This body of a small servo holds motor, potentiometer and board below its top face and carries a gear train above it, inside a 30.5 × 11.3 mm tray opening. From the top face's centre (y along, z up), it seats an 8 × 3 mm bearing at y 8.5, base z −3.8, under 112 N; gear pins of 1.175, 1.175 and 0.975 mm at y 2.2, −3.2 and −8.6, feet at z −3.8, −1.2 and 2.2, under up to 90 N; an 8 × 10 mm motor at y −7.13, face z −1.55, its pinion reaching z 1.55; a potentiometer collar of 6.3 mm at y 8.5, z −7.6, with a 5.4 mm drive plate above it and a 1.4 mm screw at x 2.6, y 3.4; a lead's rubber relief, its neck 4.5 × 2.8 mm, through the +y end wall at z −12.5; a board with its top at z −13.9; and 1.4 mm screws at x ±4.05, y ±13.5 that clamp covers on both ends. It must also stop the output gear's end teeth, 99 N at 4.55 mm radius, where the upper cover, located by its 9.7 × 28.4 mm cavity, has a 2.24 mm backing slot from y 13.45; 30,000 a year.

Three pin seats, a bearing seat and a motor pocket in one piece ask for a moulding: at 30,000 a year nothing should be bored afterwards. I use PA6-GF30 with 0.6° of draft; the walls grow from 0.8 mm at the lower edge to 1.1 mm under the deck. All gear-side seats are cored from above and have floors to press against. The bearing's seat is 7.95 mm, a 0.05 mm press. The pin seats are six-sided and 2% tight across the flats, so they grip without cracking.

The third pin's foot lies over the motor's pinion, so it stands on a tower, 4.7 mm at the root, with the pinion's chamber beneath. A cradle holds the motor by its flats over the first 2.45 mm.

The stop is a post 2.2 mm wide. Free-standing it would bend at about 190 MPa, too much for moist nylon, so it runs back into the cover's slot with 0.02 mm a side. Its nose is bevelled to meet the end teeth flat. Ribs below the deck give the board its stops.

At its top edge the body is 11.3 mm wide, all that the tray opening gives, so as drawn it has no play there, and moist nylon swells. Slimming the body would not help: the upper cover enters the opening at the same width, and the 0.58 mm of wall beside its 10 mm bearing is the least that fills. No cure lies within the brief, so the choice is the lead engineer's: I advise that the tray opening be widened to 11.5 mm, for 0.1 mm a side, before the body is made. The tray's owner has to agree to that; until then the body misses this need.

CAD program (CadQuery, mm):

```python
"""Middle case. The brief's datum, the centre of the top face, lies at z = 17.8 here."""

import math
import cadquery as cq

CASE_L, CASE_R = 30, 1.2
CASE_W = 11.3  # at the seam, 11 at the base: the least that leaves a wall that fills beside the 10 mm bearing in the top case
WALL = 0.8
DRAFT = 0.6
SLOPE = math.tan(math.radians(DRAFT))
PLAY = 0.05  # a side, between mouldings that slip together
LEAD_IN, BLEND = 0.2, 0.15
BASE_SEAM_Z = 1.5
SEAM_Z = 17.8
SCREW_X, SCREW_Y = 4.05, 13.5
SCREW_CLEAR_D, SCREW_PILOT_D, SCREW_BOSS_R = 1.45, 1.15, 1.5
CORNERS = [(sx * SCREW_X, sy * SCREW_Y) for sy in (-1, 1) for sx in (-1, 1)]
DECK_T = 1
LIP_H, LIP_T = 0.5, 0.6
POST_Y, POST_L, POST_W, POST_Z = 12.75, 1.4, 2.2, 21.5
POST_NOSE_W, POST_NOSE_L = 1.5, 0.55  # bevelled, so that the sector's end teeth land flat
TOWER_D, CHAMBER_Z = 4.7, 19.55  # carries pin A over the motor pinion
CRADLE_H, RIB_T, RIB_X = 3, 0.8, 3.55


class Gear:
    """Involute spur teeth, 2.25 modules deep."""

    def __init__(self, module, teeth):
        self.module = module
        self.teeth = teeth

    @property
    def pitch_r(self):
        return self.module * self.teeth / 2


MODULE = 0.3
MOTOR_PINION, WHEEL_1 = Gear(MODULE, 7), Gear(MODULE, 19)
PINION_2, WHEEL_3 = Gear(MODULE, 7), Gear(MODULE, 29)
PINION_3, WHEEL_4 = Gear(MODULE, 9), Gear(MODULE, 27)
PINION_4, SECTOR = Gear(MODULE, 11), Gear(MODULE, 31)
OUTPUT_Y = 8.5
PIN_C_Y = OUTPUT_Y - SECTOR.pitch_r - PINION_4.pitch_r
PIN_B_Y = PIN_C_Y - WHEEL_4.pitch_r - PINION_3.pitch_r
PIN_A_Y = PIN_B_Y - WHEEL_3.pitch_r - PINION_2.pitch_r
MOTOR_MESH_SWELL = 0.03  # wheel 1 and the motor's pinion grow as they are pressed on, so the motor stands further off
MOTOR_Y = PIN_B_Y - WHEEL_1.pitch_r - MOTOR_PINION.pitch_r - MOTOR_MESH_SWELL
PIN_A_D, PIN_D, PIN_TOP_Z = 1, 1.2, 27
PIN_A_L, PIN_B_L, PIN_C_L = 7, 10.4, 13
PIN_PLAY = 0.025  # in the gears' bores, which close a little as the wheels are pressed on; it comes off the pins
PIN_GRIP = 0.02  # of the pin's diameter, across the flats of the six-sided seats in the deck and in the top case
END_FLOAT = 0.1  # at each end of a gear
EDGE = 0.1


class Stage:
    """A compound gear. The pinion's teeth are turned down to a serrated seat, on which the wheel is pressed."""

    def __init__(self, wheel_z, wheel_w, pinion_w, seat_l):
        self.wheel_z = wheel_z
        self.wheel_w = wheel_w
        self.pinion_w = pinion_w
        self.seat_l = seat_l

    @property
    def length(self):
        return self.pinion_w + self.seat_l


GEAR_1 = Stage(wheel_z=18.35, wheel_w=1, pinion_w=1.85, seat_l=1.05)
GEAR_2 = Stage(wheel_z=19.8, wheel_w=1.1, pinion_w=1.8, seat_l=1.35)
GEAR_4 = Stage(wheel_z=21.6, wheel_w=2.4, pinion_w=3.6, seat_l=2.45)
HUB_H = 4.1
PINION_1_TOP = GEAR_1.wheel_z + GEAR_1.wheel_w + GEAR_1.pinion_w
PINION_2_TOP = GEAR_2.wheel_z + HUB_H + GEAR_2.pinion_w
TOWER_Z = PINION_2_TOP - GEAR_2.length - END_FLOAT
PINION_4_Z = GEAR_4.wheel_z - GEAR_4.pinion_w
UPPER_BEARING = (6, 10, 2.5)
LOWER_BEARING, LOWER_BEARING_Z = (4, 8, 3), 14  # bears 140 N at rest; a stall of the output asks 112 at worst
LOWER_SEAT_D = LOWER_BEARING[1] - 0.05
MOTOR_D = 10
MOTOR_FLATS = 8
MOTOR_Z = 16.25
MOTOR_NOSE_D = 3.1
POT_Z = 10.2
POT_COLLAR_D = 6.3
POT_EAR = (2.6, 3.4)
BOARD_L = 13
BOARD_T = 0.8
BOARD_Y, BOARD_Z = 5.4, 3.1  # beside the motor
LEDGES_Y = (1, OUTPUT_Y)
LEAD_Z = 5.3
RELIEF_NECK = (4.5, 2.8)


def level(z, x=0, y=0):
    return cq.Workplane("XY", origin=(x, y, z))


def drafted_block(width, length, radius, z0, z1, x=0, y=0, draft=DRAFT):
    """A rounded block of the given size at z0 that narrows toward z1."""
    lean = abs(z1 - z0) * math.tan(math.radians(draft))
    start = cq.Sketch().rect(width, length).vertices().fillet(radius)
    end = cq.Sketch().rect(width - 2 * lean, length - 2 * lean).vertices().fillet(radius - lean)
    return level(z0, x, y).placeSketch(start, end.moved(cq.Location((0, 0, z1 - z0)))).loft(ruled=True)


def drafted_round(d, z0, z1, x=0, y=0, draft=DRAFT):
    """A boss or core pin of diameter d at z0 that narrows toward z1."""
    height = abs(z1 - z0)
    end_r = d / 2 - height * math.tan(math.radians(draft))
    return cq.Solid.makeCone(d / 2, end_r, height, cq.Vector(x, y, z0), cq.Vector(0, 0, z1 - z0))


def turned(profile, x=0, y=0):
    """The solid that a profile of (radius, z) corners sweeps about an upright axis."""
    return cq.Workplane("XZ").polyline(profile).close().revolve(360, (0, 0, 0), (0, 1, 0)).translate((x, y, 0))


def socket(d, z0, z1, x=0, y=0, lead_in=LEAD_IN):
    """A hole from its chamfered mouth at z0 to its floor at z1."""
    way = math.copysign(lead_in, z1 - z0)
    return turned([(0, z0), (d / 2 + lead_in, z0), (d / 2, z0 + way), (d / 2, z1), (0, z1)], x, y)


def seat_flats(bore):
    return (bore - PIN_PLAY) * (1 - PIN_GRIP)


def pin_seat(bore, z0, z1, y):
    """A six-sided seat for the pin of that bore. Its corners have room for what the flats give, so it grips without cracking."""
    flats = seat_flats(bore)
    mouth_r = flats / 2 + LEAD_IN
    mouth = turned([(0, z0), (mouth_r, z0), (0, z0 + math.copysign(mouth_r, z1 - z0))], y=y)
    return level(z0, y=y).polygon(6, flats / math.cos(math.pi / 6)).extrude(z1 - z0).union(mouth)


BASE_LEAN = (SEAM_Z - BASE_SEAM_Z) * SLOPE
BASE_W, BASE_L = CASE_W - 2 * BASE_LEAN, CASE_L - 2 * BASE_LEAN
ROOM_W, ROOM_L = BASE_W - 2 * WALL, BASE_L - 2 * WALL
GEAR_ROOM_W, GEAR_ROOM_L = CASE_W - 2 * WALL, CASE_L - 2 * WALL
TOP_BOSS_R = SCREW_BOSS_R - 0.1
BEARING_WAY_R = UPPER_BEARING[1] / 2 + 0.07
REST_B_Z, REST_C_Z = PINION_1_TOP - GEAR_1.length - END_FLOAT, PINION_4_Z - END_FLOAT
NOTCH_Z = LEAD_Z + RELIEF_NECK[1] / 2


def motor_outline(play):
    return cq.Sketch().circle(MOTOR_D / 2 + play).rect(MOTOR_FLATS + 2 * play, 2 * MOTOR_D, mode="i")


def motor_room():
    """The inside of the middle case, all of it drawn from below"""
    under_deck = SEAM_Z - DECK_T
    room = drafted_block(ROOM_W, ROOM_L, 0.4, BASE_SEAM_Z, under_deck)
    for x, y in CORNERS:
        room = room.cut(drafted_round(2 * SCREW_BOSS_R, BASE_SEAM_Z, under_deck, x, y, draft=-DRAFT))
    # cradle that holds the motor by its flats
    room = (
        room.cut(level(under_deck, y=MOTOR_Y).circle(MOTOR_D / 2 + WALL).extrude(-CRADLE_H))
        .union(level(MOTOR_Z, y=MOTOR_Y).placeSketch(motor_outline(PLAY)).extrude(-CRADLE_H))
        .union(socket(MOTOR_NOSE_D + 0.02, MOTOR_Z, CHAMBER_Z, y=MOTOR_Y))
    )
    # housing of the lower bearing, with the boss for pin C
    housing_z = LOWER_BEARING_Z - 0.9
    room = (
        room.cut(drafted_round(LOWER_BEARING[1] + 2, under_deck, housing_z, y=OUTPUT_Y))
        .cut(drafted_block(2 * CASE_W, CASE_L / 2, 0.4, under_deck, housing_z, y=OUTPUT_Y + CASE_L / 4))
        .cut(drafted_block(3, 4, 1.4, under_deck, housing_z, y=PIN_C_Y + 0.5))
    )
    # under it the sleeve round the drive plate, tied to both walls, and the boss for the potentiometer's screw
    sleeve_r = POT_COLLAR_D / 2 + PLAY
    sleeve = [(0, POT_Z), (sleeve_r + LEAD_IN, POT_Z), (sleeve_r, POT_Z + LEAD_IN), (sleeve_r - 0.04, LOWER_BEARING_Z), (0, LOWER_BEARING_Z)]
    room = (
        room.cut(drafted_round(POT_COLLAR_D + 2, housing_z, POT_Z, y=OUTPUT_Y))
        .cut(drafted_block(CASE_W, 4, 0.4, under_deck, POT_Z, y=OUTPUT_Y))
        .cut(drafted_block(6, 6, 1.2, under_deck, POT_Z, POT_EAR[0] + 1.4, POT_EAR[1] + 1.4))
        .union(turned(sleeve, y=OUTPUT_Y))
        .union(socket(SCREW_PILOT_D, POT_Z, SEAM_Z, *POT_EAR, lead_in=0.15))
    )
    # ribs: they guide the potentiometer, and the board stops on their ends; the longest pair keeps it off the motor
    ribs = [*((y, BOARD_Z + BOARD_T) for y in LEDGES_Y), (BOARD_Y - BOARD_L / 2 - RIB_T / 2 - PLAY, BOARD_Z - 0.4)]
    for y, z in ribs:
        for side in (-1, 1):
            room = room.cut(drafted_block(3, RIB_T + 0.25, 0.3, under_deck, z, side * (RIB_X + 1.5), y))
    return room


def lead_notch():
    """The notch in the end wall, open to the base."""
    top, mouth = RELIEF_NECK[0] / 2, RELIEF_NECK[0] / 2 + (NOTCH_Z - BASE_SEAM_Z) * SLOPE
    return (
        cq.Workplane("XZ", origin=(0, CASE_L / 2, 0))
        .polyline([(-mouth, BASE_SEAM_Z), (mouth, BASE_SEAM_Z), (top, NOTCH_Z), (-top, NOTCH_Z)])
        .close()
        .extrude(CASE_L / 2 - SCREW_Y + 1)
    )


def screw_ways():
    """The corner holes widen toward the deck as the case does, so that the wall beside them is even."""
    return [drafted_round(SCREW_CLEAR_D, BASE_SEAM_Z, SEAM_Z, x, y, draft=-DRAFT) for x, y in CORNERS]


def deck_sockets():
    """Seats of the three pins and of the lower bearing, all cored from above; each has a floor to press against."""
    seat_r, seat_top = LOWER_SEAT_D / 2, LOWER_BEARING_Z + LOWER_BEARING[2]
    return [
        pin_seat(PIN_A_D, TOWER_Z, PIN_TOP_Z - PIN_A_L, PIN_A_Y),
        pin_seat(PIN_D, REST_B_Z, PIN_TOP_Z - PIN_B_L, PIN_B_Y),
        pin_seat(PIN_D, REST_C_Z, PIN_TOP_Z - PIN_C_L, PIN_C_Y),
        turned([(0, LOWER_BEARING_Z), (seat_r, LOWER_BEARING_Z), (seat_r, seat_top - EDGE), (seat_r + LEAD_IN, SEAM_Z), (0, SEAM_Z)], y=OUTPUT_Y),
    ]


def rim(inset):
    """The inside of the top case at the seam, less the inset, as high as the lip."""
    bosses = level(SEAM_Z).pushPoints(CORNERS).circle(TOP_BOSS_R + inset).extrude(LIP_H)
    return level(SEAM_Z).rect(GEAR_ROOM_W - 2 * inset, GEAR_ROOM_L - 2 * inset).extrude(LIP_H).cut(bosses)


case = drafted_block(CASE_W, CASE_L, CASE_R, SEAM_Z, BASE_SEAM_Z)

# lip that locates the top case; it steps round the screws and breaks off beside the output gear
lip = rim(PLAY).cut(rim(PLAY + LIP_T)).cut(level(SEAM_Z, y=OUTPUT_Y).circle(BEARING_WAY_R).extrude(LIP_H))
case = case.union(lip)

# stop post, tower of pin A, thrust bosses of pins B and C
half = [(POST_NOSE_W / 2, 0), (POST_W / 2, POST_NOSE_L), (POST_W / 2, POST_L)]
post = (
    level(SEAM_Z, y=POST_Y)
    .polyline([*half, *[(-x, y) for x, y in reversed(half)]])
    .close()
    .extrude(POST_Z - SEAM_Z, taper=DRAFT)
    .faces(">Z")
    .edges()
    .chamfer(BLEND)
)
tower = turned([(0, SEAM_Z), (TOWER_D / 2, SEAM_Z), (TOWER_D / 2 - 0.1, TOWER_Z - 0.6), (TOWER_D / 2 - 0.4, TOWER_Z - 0.3),
                (1.3, TOWER_Z - 0.3), (1.3, TOWER_Z), (0, TOWER_Z)], y=PIN_A_Y)
case = case.union(post).union(tower)
for y, z in ((PIN_B_Y, REST_B_Z), (PIN_C_Y, REST_C_Z)):
    case = case.union(level(z, y=y).circle(1.3).extrude(-DECK_T))

for hollow in [motor_room(), lead_notch(), *screw_ways(), *deck_sockets()]:
    case = case.cut(hollow)

result = case
```
